- Job: carry two posts of a propeller guard from beneath a drone's motor.
- Datum: the motor's axis, at the underside of the arm.
- The arm's pad above has a 3.8 mm relief in the middle. Two 2 mm screws go up into it at (±4.5, 0). Two 2.5 mm sleeves pass at (0, ±4.5), each with a 4.6 mm silicone washer bearing on this part from below.
- Posts, 5 mm across, stand on it at (44.2, 0) and (0, 44.2). Each is held by a 2 mm screw with a head 2 mm high.
- The guard sits 16.5 mm above the datum, at mid-thickness.
- Load: 2 N sideways at the guard, at worst all on one post.
- The ground lies 5 mm below the arm.
- Twelve are needed each year, for use indoors.

A flat piece with two struts at right angles reaches both posts by the shortest way. I print it flat and solid in PETG, so the struts bend along their layers.

The struts are 4 mm wide and 2 mm thick. With the whole push on one post, along its strut, the lever to the strut's mid-plane is 17.5 mm: 2 × 17.5 / (4 × 2² / 6) = 13 MPa. Across the strut it is 2 × 37 / (2 × 4² / 6) = 14 MPa, plus twist. PETG carries both. The thickness also suits the ground: 2 mm of fork and 2 mm of screw head leave 1 mm free.

Opposite the struts, the pad's lobes reach 6.85 mm from the axis, just enough to back the washer there, whose outer edge is at 6.8 mm. The screws pass through 2.2 mm holes and clamp the fork solid to the arm, while 2.8 mm holes let the sleeves move. Round eyes, 5.2 mm across, end the struts under the posts.

The part in build123d (millimetres):

```python
"""Fork. z = 0 is its underside, 2 mm below the datum."""

import math
from build123d import *

MOTOR_PCD = 9                       # 11xx motor base: 4 x M2 on a 9 mm circle
M2_CLEAR = 2.2
SLEEVE_CLEAR = 2.8
FORK_T = 2
LOBE, LOBE_HALF, WAVE, SHAFT_RELIEF = (7.2, 3.3), 18, (5.9, 4), 3.8     # corners of the four-lobed motor pad: reach, radius
STRUT_W = 4
POST_R = 44.2
EYE_R = 2.6


def rounded(corners):
    """A face through corners (x, y, radius)."""
    with BuildSketch(mode=Mode.PRIVATE) as face:
        with BuildLine():
            FilletPolyline(*[c[:2] for c in corners], radius=[c[2] for c in corners], close=True)
        make_face()
    return face.sketch


def kinks(plan, centre, reach):
    """The sharp corners of a sketch in progress that lie within reach of a point."""
    ends = [(e.position_at(t), e.tangent_at(t)) for e in plan.edges() for t in (0, 1)]
    ways = lambda v: [way for at, way in ends if (at - Vector(v)).length < 1e-5]
    near = [v for v in plan.vertices() if (Vector(v) - Vector(*centre)).length < reach]
    return [v for v in near if ways(v)[0].cross(ways(v)[1]).length > 0.02]


def polar(radius, angle, centre=(0, 0)):
    return centre[0] + radius * math.cos(math.radians(angle)), centre[1] + radius * math.sin(math.radians(angle))


def pad_corners(centre=(0, 0)):
    """Corners of a motor pad, anticlockwise from its lobe on +x."""
    one = ((-LOBE_HALF, LOBE), (LOBE_HALF, LOBE), (45, WAVE))
    return [(*polar(reach, quarter + angle, centre), r) for quarter in range(0, 360, 90) for angle, (reach, r) in one]


def motor_holes(for_pad_screws):
    """Two holes on x for the screws that hold the fork, and two on y that clear the motor's sleeves."""
    with BuildSketch(mode=Mode.PRIVATE) as holes:
        Circle(SHAFT_RELIEF / 2)
        with GridLocations(MOTOR_PCD, 0, 2, 1):
            Circle(for_pad_screws / 2)
        with GridLocations(0, MOTOR_PCD, 1, 2):
            Circle(SLEEVE_CLEAR / 2)
    return holes.sketch


edge, root = STRUT_W / 2, LOBE[0] - 0.6
strut = [(root, -edge, 1.5), (POST_R, -edge, 0), (POST_R, edge, 0), (root, edge, 4)]
pad = pad_corners()
outline, holes = rounded([*strut, *[(y, x, r) for x, y, r in strut[::-1]], *pad[5:]]), motor_holes(M2_CLEAR)
with BuildPart() as fork:
    with BuildSketch() as plan:
        add(outline)
        with PolarLocations(POST_R, 2, 0, 180):
            Circle(EYE_R)
        fillet(kinks(plan, (0, 0), 2 * POST_R), 2)
        add(holes, mode=Mode.SUBTRACT)
    extrude(amount=FORK_T)
    with PolarLocations(POST_R, 2, 0, 180):
        Hole(M2_CLEAR / 2)

result = fork.part
```
